- Closes the knee's chain case and carries one end of each shaft but the motor's. 10 a year.
- Datum: knee axis; x to the rear, y up the shank, z from the seam into the cover.
- Output bearing, 30 x 7, on the axis from z 8.5: 2.8 kN at peak.
- Turnable bearing carriers: 35 mm body at (-14.0, -74.3), 1.5 kN; 29 mm body at (13.2, -121.2). Their flanges, 38 and 32 mm, bear at z 22; clamp rings as wide and 2 mm thick grip from inside at z 20.
- Motor access, 30 mm, at (51.0, -166.9).
- Stop post, 8 mm, at (-10.5, -18.2), up to z 13.
- Chains reach z 17.5 and 37.3 mm from the axis.
- The output sprocket is dished round the cover's bearing: web up to z 7.5, rim 57 mm inside and up to z 14.4.
- The belt's wheel, 77.4 mm over the belt, reaches z 14.1; its shaft runs 2 mm off the small carrier's middle.
- Pins in the housing: 3 mm at (-46, -32), 6 mm at (-22.5, -156).
- A strut on the 6 mm pin reaches z 11.9. A load cell's post reaches z 12.5, at x 10 to 32 below y -166.
- An alignment key, 4.6 mm over its corners, passes at x = 0. It leans 7 to 21 degrees, its outer end toward the axis: from z 8.5 to z 21 it runs from y 28.2 to 26.7 at the least lean, and from y 20.1 to 15.3 at the most.
- Worn against the other leg; dry floors.

The shaft seats must agree with the housing's, so I mill the cover from 7075 plate and bore every seat in one setting. The chains need 17.5 mm; an 18 mm cavity leaves 0.5 mm for side play, and a 2 mm floor closes it. Walls are about 2 mm round the wheels.

The output bearing can't sit in so thin a floor. A boss hangs from it down to z 8.5 and holds the bearing over its full 7 mm, and the same boss runs out to hold the stop post. Raised rings outside give the carriers their seats. Five M3 screws pass through islands at the rim, with an M4 beside the strut; the two pins locate the cover.

The strut's pocket is 12 mm deep and the post's is 13. A slot 5.5 mm wide lets the key through. A 5 mm hole on the axis allows the output shaft to be pushed out. The outer edge is rounded to R3, since it faces the other leg. R5 would take too much: at the cavity's corner only 0.8 mm would be left to join the 2 mm floor to the wall, where R3 leaves 1.65 mm.

CAD program (CadQuery, mm):

```python
"""Knee cover."""

from math import asin, atan2, cos, degrees, dist, hypot, pi, radians, sin
import cadquery as cq

SHANK_LENGTH = 390
LEAD_IN = 0.3
CLEAR = {3: 3.4, 4: 4.5}
COVER_T = 20
FLOOR_T = 2
COVER_ROUND = 3  # 5 would leave only 0.8 at the cavity's corner
CHEEK_HOLE = 26
BOSS_D, BOSS_H = 36, 1
OUTPUT_BOSS_D, OUTPUT_BEARING_Z = 35, 8.5
PUSH_HOLE = 5  # in the middle of each joint's boss, to push its shaft out
HEAD_SEAT = COVER_T - 1
LINK_SEAT = 14
DOWEL_D, DOWEL_L = 3, 10
MOTOR_CAP_HOLE = 30  # it prises off for the motor's screws
MOTOR_SLIDE = (-0.5, 4)
BELT_PITCH = 2  # 2MGT
CHAIN_PITCH = 6.35
OUTPUT_BEARING_D, OUTPUT_BEARING_W = 30, 7  # 6903, full complement: 3.5 kN of 3.8 in the ankle, less in the knee
STOP_R, STOP_D, STOP_TOP, STOP_BOSS_D = 21, 8, 13, 14
POST_ANGLE = 240
RING_T = 2
NEW_CHAIN = 25  # degrees from the slack end, which leaves each chain 1.2 % of stretch
SMALL_FLANGE, SMALL_BODY, SMALL_THROW = 32, 29, 2
LARGE_FLANGE, LARGE_BODY, LARGE_THROW = 38, 35, 1


def polar(r, angle, about=(0, 0)):
    return about[0] + r * cos(radians(angle)), about[1] + r * sin(radians(angle))


def pitch_radius(pitch, teeth):
    return pitch * teeth / (2 * pi) if pitch == BELT_PITCH else pitch / (2 * sin(pi / teeth))


def pinion_at(pitch, wheel, pinion, pitches, heading, at):
    """The place of the pinion that a belt or chain of so many pitches joins to a wheel at `at`."""
    big, small = pitch_radius(pitch, wheel), pitch_radius(pitch, pinion)
    span = 2 * big
    for _ in range(30):
        leaves = 90 - degrees(asin((big - small) / span))
        on_wheel, on_pinion = wheel * (1 - leaves / 180), pinion * leaves / 180
        free = (pitches - on_wheel - on_pinion) / 2
        span = hypot(free * pitch, big - small)
    return polar(span, heading, at)


# Three stages, each as wheel teeth, pinion teeth, pitches and heading, from the joint back to the motor
SECOND = pinion_at(CHAIN_PITCH, 34, 8, 46, 259, (0, 0))
FIRST = pinion_at(CHAIN_PITCH, 40, 8, 44, 299, SECOND)
MOTOR = pinion_at(BELT_PITCH, 120, 16, 137, 310, FIRST)
SECOND_SEAT = polar(LARGE_THROW, 259 + NEW_CHAIN, SECOND)
FIRST_SEAT = polar(SMALL_THROW, 299 + NEW_CHAIN, FIRST)
BARREL = polar(sum(MOTOR_SLIDE) / 2, 310, MOTOR)
CARRIERS = [(SMALL_FLANGE, SMALL_BODY, FIRST_SEAT), (LARGE_FLANGE, LARGE_BODY, SECOND_SEAT)]

OUTLINE = [(0, 0, 40), (*SECOND_SEAT, 47), (-110, -157, -79), (-23, -157.5, 6), (37, -179, 10),
           (*BARREL, 24.5), (97, -121, -40), (*FIRST_SEAT, 42.6), (54, -45, -26)]
COVER_ROOM = [(0, 0, 37.9), (-44, -25, -5.5), (*SECOND_SEAT, 44.7), (-34.5, -121, -5.5), (*FIRST_SEAT, 41.3),
              (-11, -161, -5), (4, -166, 4.5), (37, -179, 7.7), (48, -184.4, 4.5), (57.5, -186, -3.5), (65, -177, 5),
              (57.5, -165, 15.4), (97, -121, -42.3), (*FIRST_SEAT, 40.3), (35.5, -80, -5), (8, -66, 20), (23.5, -44, -4.5)]
SCREWS = [(-44, -25), (-34.5, -121), (57.5, -186), (35.5, -80), (23.5, -44)]
LINK_SCREW = (-11, -161)
DOWEL, KNEE_LINK_PIN = (-46, -32), (-22.5, -156)  # these two locate the cover
ANKLE_LINK_PIN = (-24.5, 215)
KEY_SLOT_W = 5.5
KEY_SLOT_COVER = (15.5, 28)  # heights of the centres of the slot's round ends
LINK = [(*ANKLE_LINK_PIN, 6), (KNEE_LINK_PIN[0], KNEE_LINK_PIN[1] + SHANK_LENGTH, 6), (-27, 238, 5), (-36, 223, 5)]
LINK_ROOM = 12
LINK_GAP = 0.5
LINK_PIN_D, LINK_PIN_TOP = 6, 14.5  # in double shear, between housing and cover
SENSOR_BLOCK = [(21.5, 193.5, 3), (38.5, 196, 20), (54.5, 179, 3), (54.5, 193.5, 3)]
SENSOR_POST_Z = 12.5
SENSOR_FRONT, SENSOR_REAR = [(13.5, 212, 3.5), SENSOR_BLOCK[1], (34, 173.3, -3)], [(54.5, 172.9, -3), *SENSOR_BLOCK[2:], (36, 200.5, -4)]
SENSOR_POSTS = [(28.5, 215.5, 3.5), (13.5, 220, 3.5), *SENSOR_FRONT, (40.5, 169.5, 3.5), (48, 161, 3.5), *SENSOR_REAR]


def slab(circles, z0, z1):
    """A plate between two heights, inside a band that runs anticlockwise round circles (x, y, r)."""
    normals = [degrees(atan2(b[1] - a[1], b[0] - a[0]) + asin((a[2] - b[2]) / dist(a[:2], b[:2]))) - 90
               for a, b in zip(circles, circles[1:] + circles[:1])]
    band = cq.Workplane("XY", origin=(0, 0, z0)).moveTo(*polar(circles[-1][2], normals[-1], circles[-1]))
    for k, (x, y, r) in enumerate(circles):
        arrives, leaves = normals[k - 1], normals[k]
        sweep = (leaves - arrives) % 360 if r > 0 else -((arrives - leaves) % 360)
        start, middle, end = [polar(r, arrives + sweep * f, (x, y)) for f in (0, 0.5, 1)]
        band = band.lineTo(*start).threePointArc(middle, end)
    return band.close().extrude(z1 - z0)


def bore(part, d, z0, z1, at=((0, 0),), lead=0):
    """A hole from its mouth at z0 to z1, with a lead-in chamfer or countersink."""
    part = part.cut(cq.Workplane("XY", origin=(0, 0, z0)).pushPoints(list(at)).circle(d / 2).extrude(z1 - z0))
    if lead:
        inward = cq.Vector(0, 0, 1 if z1 > z0 else -1)
        for x, y in at:
            part = part.cut(cq.Workplane(obj=cq.Solid.makeCone(d / 2 + lead, d / 2, lead, cq.Vector(x, y, z0), inward)))
    return part


def in_module(circles, grow=0):
    """Circles of the shank, about the knee's own joint, grown all round."""
    return [(x, y - SHANK_LENGTH, r + grow) for x, y, r in circles]


def boss_diameter(flange):
    return flange + 1 + 2 * RING_T


def output_boss():
    return [(0, 0, OUTPUT_BOSS_D / 2), (*polar(STOP_R, POST_ANGLE), STOP_BOSS_D / 2)]


def link_pocket():
    """Room for the link in a cover, open toward the other module and to the front."""
    low, rear, high, front = in_module(LINK, LINK_GAP)
    return [low, rear, high, (front[0] - 10, *high[1:]), (front[0] - 10, *low[1:])]


def key_slot(heights):
    return [(0, y, KEY_SLOT_W / 2) for y in heights]


def cover():
    floor, seat = COVER_T - FLOOR_T, OUTPUT_BEARING_Z + OUTPUT_BEARING_W
    part = slab(OUTLINE, 0, COVER_T).faces(">Z").edges().fillet(COVER_ROUND)
    for d, h, at in ((BOSS_D, BOSS_H, (0, 0)), *[(boss_diameter(flange), RING_T, at) for flange, _, at in CARRIERS]):
        part = part.union(cq.Workplane(obj=cq.Solid.makeCone(d / 2, d / 2 - h, h, cq.Vector(*at, COVER_T))))
    part = (
        part.cut(slab(COVER_ROOM, 0, floor))
        .cut(slab(link_pocket(), 0, LINK_ROOM))
        .cut(slab(in_module(SENSOR_POSTS, LINK_GAP), 0, SENSOR_POST_Z + LINK_GAP))
        .union(slab(output_boss(), OUTPUT_BEARING_Z, floor))
    )
    part = bore(part, OUTPUT_BEARING_D, OUTPUT_BEARING_Z, seat, lead=LEAD_IN)
    part = bore(part, CHEEK_HOLE, seat, seat + 0.3)  # clears the inner ring
    part = bore(part, PUSH_HOLE, seat, COVER_T + BOSS_H)
    part = bore(part, MOTOR_CAP_HOLE, COVER_T, floor, [BARREL], LEAD_IN)
    for flange, body, at in CARRIERS:
        part = bore(part, body, COVER_T + RING_T, floor, [at], LEAD_IN)
        part = bore(part, flange + 1, floor, floor + RING_T, [at])
    part = bore(part, STOP_D, OUTPUT_BEARING_Z, STOP_TOP + 0.2, [polar(STOP_R, POST_ANGLE)], LEAD_IN)
    for size, head, seat, at in ((3, 6, HEAD_SEAT, SCREWS), (4, 7.5, LINK_SEAT, [LINK_SCREW])):
        part = bore(part, CLEAR[size], 0, seat, at)
        part = bore(part, head, COVER_T, seat, at)
    part = bore(part, DOWEL_D, 0, DOWEL_L / 2 + 0.5, [DOWEL], LEAD_IN)
    return bore(part, LINK_PIN_D, LINK_ROOM, LINK_PIN_TOP + 0.3, [KNEE_LINK_PIN], LEAD_IN)


result = cover().cut(slab(key_slot(KEY_SLOT_COVER), OUTPUT_BEARING_Z, COVER_T + BOSS_H))
```
